A valve block has to sit over an oval opening in the side of a robot's forearm, without closing the opening, since cables come out there. Taking the point midway between two M6 threads at y = ±19 mm as datum, the opening is 150 × 106 mm and centred at x = 87, y = −7 mm, in a flat face that falls away towards the opening's far end. The block weighs 340 g, measures 74 × 60 mm and has two M4 screws 62 mm apart, 22 mm off its middle; two pairs of lines, each of 8 and 5 mm, pass beside it in rubber bushes that need 22 mm holes. The arm shakes it with up to 5 g, and 200 are needed a year.

A flat plate reaches over the opening from the two screws behind it. At the far end the casting falls away, so the plate must carry itself. It is 172 mm long and at most 73 mm wide, so it covers about two thirds of the opening. Along its sides strips of 15 and 18 mm stay free, enough for cables but not for a hand: for work inside the arm, the four lines through its bushes are unplugged, and the plate comes off with its two screws.

The block sits in the middle, with its screws at x = 63 and 125 mm. One bush hole lies behind it and one in front, so the lines to the valves and those to the wrist keep apart.

At 4 mm the M4 screws have more than five turns of thread, and no nuts are needed inside the arm. The weakest section is beside the rear bush, where 34 mm of width remains. At 5 g, block and plate together bend it to only about 23 MPa there. The outline and holes are laser cut in S355, and only the two threads are drilled and tapped.

CAD program (FreeCAD, mm):

```python
"""Service plate, with its underside on z = 0. The brief's datum, midway between the M6 threads, lies at x = 858, y = 7."""

import FreeCAD as App
import Part
from FreeCAD import Vector

CLEARANCE = {3: 3.4, 4: 4.5, 5: 5.5, 6: 6.6, 8: 9, 10: 11, 12: 13.5, 16: 17.5, 20: 22}

SERVICE_PLATE_X = 858
SERVICE_TAPS = [(SERVICE_PLATE_X, 7 - 19), (SERVICE_PLATE_X, 7 + 19)]


def flat(t, corners, r, holes, taps):
    """A piece cut from sheet: its outline, cut holes as (across, points), and tapped holes as (thread, points)."""
    points = [Vector(x, y, 0) for x, y in corners]
    piece = Part.Face(Part.makePolygon(points + points[:1])).extrude(Vector(0, 0, t))
    piece = piece.makeFillet(r, [e for e in piece.Edges if e.BoundBox.ZLength > t / 2])
    tools = [Part.makeCylinder(d / 2, t + 2, Vector(x, y, -1)) for d, at in holes + taps for x, y in at]
    return piece.cut(tools)


def around(centres, offsets):
    return [(x + dx, y + dy) for x, y in centres for dx, dy in offsets]


BUSH, BUSHES_AT = 22, [(878, 2), (1004, 17)]  # the holes for the valves' hose and cable, and for the two cables to the wrist
VALVE_AT = (952, -6)
VALVE_SCREWS = [(-31, 22), (31, 22)]

result = flat(
    4,
    [(849, 35), (849, -21), (896, -21), (910, -38), (996, -38), (996, -4), (1021, 2), (1021, 35)],
    4,
    [(CLEARANCE[6], SERVICE_TAPS), (BUSH, BUSHES_AT)],
    [(4, around([VALVE_AT], VALVE_SCREWS))],
)
Part.show(result)
```
